At the rear of a servo motor this part carries a glass code disc, 30 mm across with a 10 mm hole and 1 mm thick, and turns with the shaft at up to 6000 rpm and about 90 °C. Taking the shaft's end as datum, the stub is 7.99 mm in diameter and 6 mm long, with an M3 thread on its axis and a keyway 2.02 mm wide, open at the end, 2.9 mm long and with its floor 2.9 mm from the axis; the disc's rear face must lie 4.5 mm past the end, 0.25 mm short of a fixed reticle, adjustable by 0.2 mm either way. The disc must keep its angle to the keyway and be centred within 0.003 mm. Up to the stub's end there is room 16 mm across, and beyond it a lamp starts 10.1 mm from the axis. Yearly number: 20,000.

The hub slides on the stub with 0.01 mm of play, so a seat turned on it can't centre the disc within 0.003 mm. The hub therefore gives the disc a flat table and a loose 9.8 mm pilot, and the 0.2 mm of play lets the disc be nudged true under a camera before its glue is cured.

It is turned from 6061-T6, with the 8 mm bore, its floor and the disc's seat cut in one chucking, so that the table runs square to the shaft. The floor, clamped to the shaft's end, sets this; the short bore's play alone would let the hub tilt. The seat faces the chuck and is cut with a grooving tool before the hub is parted off. The body is 14 mm across, 1 mm clear all round. The table widens to 17 mm and stays clear of the lamp.

A 2 mm web crosses the bore. An M3 screw clamps it to the shaft's end over a shim, 0.3 mm nominal, and changing the shim moves the disc. The screw's head sinks into a 6.5 mm well. A reamed 1.98 mm cross hole holds a 2 mm pin that enters the keyway and fixes the angle.

The part in build123d (millimetres):

```python
"""Encoder hub. Its cross pin enters the keyway in the shaft's stub.

The part's z = 0 is its open end, 3.5 mm before the shaft's end, and z runs rearward, toward the disc.
STUB_END, ROOM_Z, ENCODER_Z and HUB_Z are measured from the motor's flange face.
"""

import math
from build123d import *

PIN_HOLE = 1.98
CAST_R = 1
STUB_D = 7.99
STUB_END = 100.5
ROOM_Z = 96.7
SPACER_H = 10
ENCODER_Z = ROOM_Z + SPACER_H
DETECTOR_T = 0.9
RETICLE_T = 0.55
READ_GAP, SHIM_T = 0.25, 0.3  # from reticle to disc; the shim under the hub is picked from 0.1 to 0.5 to set it
HUB_D = 14
HUB_H = 8
HUB_TABLE = 17
HUB_WEB = 2
HUB_WELL = 6.5
HUB_PIN_Z = 2
HUB_Z = ENCODER_Z - DETECTOR_T - RETICLE_T - READ_GAP - HUB_H
HUB_FLOOR = STUB_END + SHIM_T - HUB_Z
DISC_ID = 10
DISC_T = 1
DISC_PLAY = 0.2
CLEAR = {3: 3.4}


def turned(points, rounds=(), radius=CAST_R):
    """A solid of revolution about z through (r, z) points; the corners listed in rounds are filleted."""
    with BuildPart() as solid:
        with BuildSketch(Plane.XZ) as profile:
            Polygon(*points, align=None)
            if rounds:
                fillet([v for v in profile.vertices() if any(math.dist((v.X, v.Y), points[k]) < 1e-6 for k in rounds)], radius)
        revolve(axis=Axis.Z)
    return solid.part


table, bore, pilot, c = HUB_H - DISC_T, round(STUB_D) / 2, (DISC_ID - DISC_PLAY) / 2, 0.3
with BuildPart() as hub:
    add(turned([(bore + c, 0), (HUB_D / 2, 0), (HUB_D / 2, table - 1.5), (HUB_TABLE / 2, table - 1.5), (HUB_TABLE / 2, table), (pilot, table), (pilot, HUB_H - c), (pilot - c, HUB_H),
                (HUB_WELL / 2, HUB_H), (HUB_WELL / 2, HUB_FLOOR + HUB_WEB), (CLEAR[3] / 2, HUB_FLOOR + HUB_WEB), (CLEAR[3] / 2, HUB_FLOOR), (bore, HUB_FLOOR), (bore, c)]))
    with BuildSketch(Plane.YZ), Locations((0, HUB_PIN_Z)):
        Circle(PIN_HOLE / 2)
    extrude(amount=HUB_D, mode=Mode.SUBTRACT)

result = hub.part
```
